Before the soft outside of a mains plug is moulded on, its wiring needs a lid that keeps the melt out. Datum: plug face z = 0, midway between the power pins, earth toward +y.

- Closes a tray at z = 11.5, 44.2 mm wide at its widest, y from -9.6 to 31.0. Its sides close in 4° each toward +y, its front bows out on a radius of 152, and its corners have radii of 7.6 at the rear and 4.6 at the front. The tray's rim is 1 mm thick for its top 0.8 mm, with a step inside.
- The tray's partitions, 1.5 thick, end at z = 11.5. Lengthways, one runs at x = 5 to 6.5 from end to end, and one at x = -9.3 to -7.8 from y = 25 to the front wall. Across, two run from the -x wall to x = -14, at y = 4.7 to 6.2 and y = 15.6 to 17.1.
- The tray's fuse chamber also ends at z = 11.5. It reaches from x = -9.3 to the +x wall and from y = 4.7 to 17.1, with walls 1.5 thick.
- Cores and the line link need gaps: x = -14 to -9.3 beside the chamber, and above the chamber's rear wall x = -2.5 to 5 and x = 6.5 to the +x wall.
- Live joints reach z = 15.1.
- The cord, 8.2 across, enters from -y, centred at z = 11.5.
- Melt presses on the whole outside at 10 MPa.
- Stay below z = 19, and inside x = ±21 there, for finger grips in the outer body.
- 100,000 a year; pushed on by hand.

Pressure decides this part. It is moulded in PBT-GF30 V0, with a 2.5 mm roof on 1.5 mm partitions that stand on the tray's own. The widest bay, between the lengthways partition and the side wall, is 11.6 mm. As a clamped strip it sees 10 x 11.6² / (2 x 2.5²) = 108 MPa, against about 190 for the material in bending.

The ceiling is at 15.5, which clears the live joints by 0.4 mm; the top comes to 18.

The sides lean in 25°, so at the top the cap is only about 19 mm from the centre line and leaves the finger grips their room. That slope also frees it from the mould.

A tongue, 0.9 mm thick and 0.8 high, lies inside the tray's thin rim. It laps the seam against melt and props the rim from within, once the rim has bent in by 0.1 mm. The opening in the rim is 42.2 mm wide. A tongue of that width would have no play, and a cap moulded slightly large wouldn't push on by hand, so the tongue is 42.0 mm wide, 0.1 mm clear all round. Half of a 7.8 mm cord seat pinches the sheath.

The part in CadQuery (millimetres):

```python
"""Inner cap."""

from math import radians, tan
import cadquery as cq

FINE_DRAFT = 0.5
INSIDE_R = 0.6
PLAY = 0.2  # between the tongue and the tray's rim, both sides together; the overmould then locks them
CORD_SEAT_D = 7.8  # the inserts pinch the sheath, which seals them against the melt
PLUG_HALF, PLUG_TAPER, PLUG_REAR, PLUG_FRONT, PLUG_BOW = 24.4, 4, -12, 31.8, 1.6
PLUG_REAR_R = 10
PLUG_FRONT_R = 7
CORD_Z = 11.5  # cord axis, mould parting and the seam between base and cap
JACKET = 2.4
WALL = 2
PARTITION_T = 1.5
CAP_TOP, CAP_ROOF, CAP_SLOPE, LAP_T, LAP_H = 18, 2.5, 25, 1, 0.8  # on its partitions the cap bears 10 MPa of melt
FUSE_AT = cq.Vector(5.5, 10.9, 4.9)
CHAMBER_L = 26.6
CHAMBER_W = 9.4
END_X, REAR_Y, FRONT_Y = FUSE_AT.x - CHAMBER_L / 2 - PARTITION_T, FUSE_AT.y - CHAMBER_W / 2 - PARTITION_T, FUSE_AT.y + CHAMBER_W / 2 + PARTITION_T
PARTITIONS = (*[(x, x + PARTITION_T, y0, y1) for x, y0, y1 in ((5, PLUG_REAR, PLUG_FRONT), (END_X, REAR_Y, FRONT_Y), (END_X, 25, PLUG_FRONT))],
              *[(x0, x1, REAR_Y, REAR_Y + PARTITION_T) for x0, x1 in ((-PLUG_HALF, -14), (END_X, -2.5))],
              *[(x0, x1, FRONT_Y - PARTITION_T, FRONT_Y) for x0, x1 in ((-PLUG_HALF, -14), (END_X, PLUG_HALF))])  # x0, x1, y0, y1


def plug_outline(inset):
    """The plug's widest section, at the height of the cord."""
    rear, front = (PLUG_HALF - y * tan(radians(PLUG_TAPER)) for y in (PLUG_REAR, PLUG_FRONT))
    seam = cq.Workplane("XY", origin=(0, 0, CORD_Z))
    outline = (
        seam.moveTo(-front, PLUG_FRONT)
        .lineTo(-rear, PLUG_REAR)
        .lineTo(rear, PLUG_REAR)
        .lineTo(front, PLUG_FRONT)
        .threePointArc((0, PLUG_FRONT + PLUG_BOW), (-front, PLUG_FRONT))
        .close()
        .val()
    )
    outline = outline.fillet2D(PLUG_REAR_R, [v for v in outline.Vertices() if v.Y < 0])
    outline = outline.fillet2D(PLUG_FRONT_R, [v for v in outline.Vertices() if v.Y > PLUG_FRONT - 0.1])
    return cq.Workplane("XY", origin=(0, 0, CORD_Z)).newObject(outline.offset2D(-inset)).toPending()


def walls(spans):
    """Drafted walls on rectangles (x0, x1, y0, y1) in the seam between base and cap."""
    height = CAP_TOP - CORD_Z
    spread = 2 * height * tan(radians(FINE_DRAFT))
    body = cq.Workplane("XY")
    for x0, x1, y0, y1 in spans:
        wall = (
            cq.Workplane("XY", origin=((x0 + x1) / 2, (y0 + y1) / 2, CAP_TOP))
            .rect(x1 - x0 + spread, y1 - y0 + spread)
            .extrude(-height, taper=FINE_DRAFT)
        )
        body = body.union(wall)
    return body


def lap():
    """The cap's tongue, which lies inside the tray's rim."""
    return plug_outline(JACKET + LAP_T + PLAY / 2).extrude(-LAP_H).cut(plug_outline(JACKET + WALL).extrude(-LAP_H))


def cord_seat():
    """The cord's sheath where it lies in the cap."""
    y0, y1 = PLUG_REAR + JACKET - 0.5, PLUG_REAR / 2
    return cq.Workplane("XZ", origin=(0, y0, CORD_Z)).circle(CORD_SEAT_D / 2).extrude(y0 - y1)


def cap_form(wall=0, roof=0):
    return (
        plug_outline(JACKET + wall)
        .extrude(CAP_TOP - roof - CORD_Z, taper=CAP_SLOPE)
        .faces(">Z")
        .edges()
        .fillet(INSIDE_R)
    )


def cap_room():
    return cap_form(WALL, CAP_ROOF).cut(walls(PARTITIONS)).union(cord_seat())


def make_inner_cap():
    """Its partitions stand on the base's, and its tongue props the tray's rim."""
    return cap_form().union(lap()).cut(cap_room())


result = make_inner_cap()
```
